- One wire of a stepper motor's stator winding. A second, equal wire runs beside it round the same pole.
- It must give 58 ampere-turns at 2.9 A, with at most 0.31 ohm at 20 °C.
- Core: the insulated pole, 5.5 mm wide and 64 mm long, with half-round ends of 2.75 mm radius.
- Along the pole, from the motor's axis outward, both wires together have the space from 17.5 to 21.9 mm.
- Beside the pole's axis they may reach 5.8 mm at the inner end and 7.6 mm at the outer; beyond that a winding needle passes.
- Guards at the ends rise above the 60 mm steel stack by 11 mm at the front and 7.6 mm at the rear.
- Start and finish must both lie at the rear.
- Windings run near 95 °C.
- Eight a motor, 160,000 a year.

58 ampere-turns at 2.9 A are 20 turns. They are wound in place from 0.5 mm enamelled copper and varnished.

- Four lanes, 1.1 mm apart, leave room for the second wire between them. Eight wires at 0.55 mm pitch take 7 x 0.55 + 0.5 = 4.35 mm of the 4.4 mm.
- Five layers make 2.7 mm, so the coil reaches 5.45 mm beside the pole's axis. The last return lies one layer higher, in the outermost lane, where there is more room.
- The mean turn is about 156.5 mm: 20 x 0.1565 = 3.13 m, or 3.13 x 0.0175 / 0.196 = 0.28 ohm at 20 °C. At 95 °C it rises to 0.28 x (1 + 0.0039 x 75) = 0.36 ohm.
- All changes of lane and layer are at the front, where wires ride over those beneath and need the higher guard. At the rear the turns lie flat and rise 7.45 mm above the stack.
- Whole turns bring start and finish out at the rear.

The model, in FreeCAD:

```python
"""Coil."""

import FreeCAD as App
import Part
from FreeCAD import Vector

SHEET_T = 0.5
SHEETS = 120
STACK_L = SHEETS * SHEET_T
NECK_W = 4.5
LINER_T = 0.5
FORM_BASE = 2
MAGNET_WIRE, WIRE_PITCH, COIL_LANES, COIL_LAYERS = 0.5, 0.55, 4, 5  # 20 turns of two wires
COIL_RIDE = 0.35  # how far a wire rides up where it crosses another
COIL_CORE = NECK_W + 2 * LINER_T


def coil_turns():
    """For each turn: place along the pole and radius as it runs to the front, the same as it comes back,
    and how far it runs past the front crown to ride over the turns beneath."""
    lanes = [2 * WIRE_PITCH * k for k in range(COIL_LANES)]
    places = [(x, (COIL_CORE + MAGNET_WIRE) / 2 + layer * WIRE_PITCH, layer)
              for layer in range(COIL_LAYERS + 1) for x in (lanes[::-1] if layer % 2 else lanes)][:COIL_LANES * COIL_LAYERS + 1]
    return [(x, r, next_x, next_r, COIL_RIDE * (layer + next_layer)) for (x, r, layer), (next_x, next_r, next_layer) in zip(places, places[1:])]


def half_circle(start, finish, direction):
    """Half a circle from start to finish that bulges along direction, a unit vector square to the chord."""
    middle = (start + finish) * 0.5 + direction * (start.distanceToPoint(finish) / 2)
    return Part.Arc(start, middle, finish).toShape()


def make_coil():
    """One of the two wires that are wound together round a pole along x; z = 0 is the middle of the stack.
    x = 0 is the wire's innermost lane, 17.75 mm from the motor's axis, or 18.3 mm for the second wire.
    It starts and finishes at +z, the rear, and changes lane and layer at -z."""
    end, turns = STACK_L / 2 + FORM_BASE, coil_turns()
    edges = []
    for k, (x, out, next_x, back, ride) in enumerate(turns, 1):
        front_out = Vector(x, out, -end - ride)
        front_back = Vector(next_x, -back, -end - ride)
        rear_back = Vector(next_x, -back, end)
        edges.append(Part.makeLine(Vector(x, out, end), front_out))
        edges.append(half_circle(front_out, front_back, Vector(0, 0, -1)))
        edges.append(Part.makeLine(front_back, rear_back))
        if k < len(turns):
            edges.append(half_circle(rear_back, Vector(next_x, back, end), Vector(0, 0, 1)))
    wire = Part.Wire(edges)
    x, out = turns[0][:2]
    profile = Part.Wire(Part.makeCircle(MAGNET_WIRE / 2, Vector(x, out, end), Vector(0, 0, 1)))
    return wire.makePipeShell([profile], True, False)


result = make_coil()
Part.show(result)
```
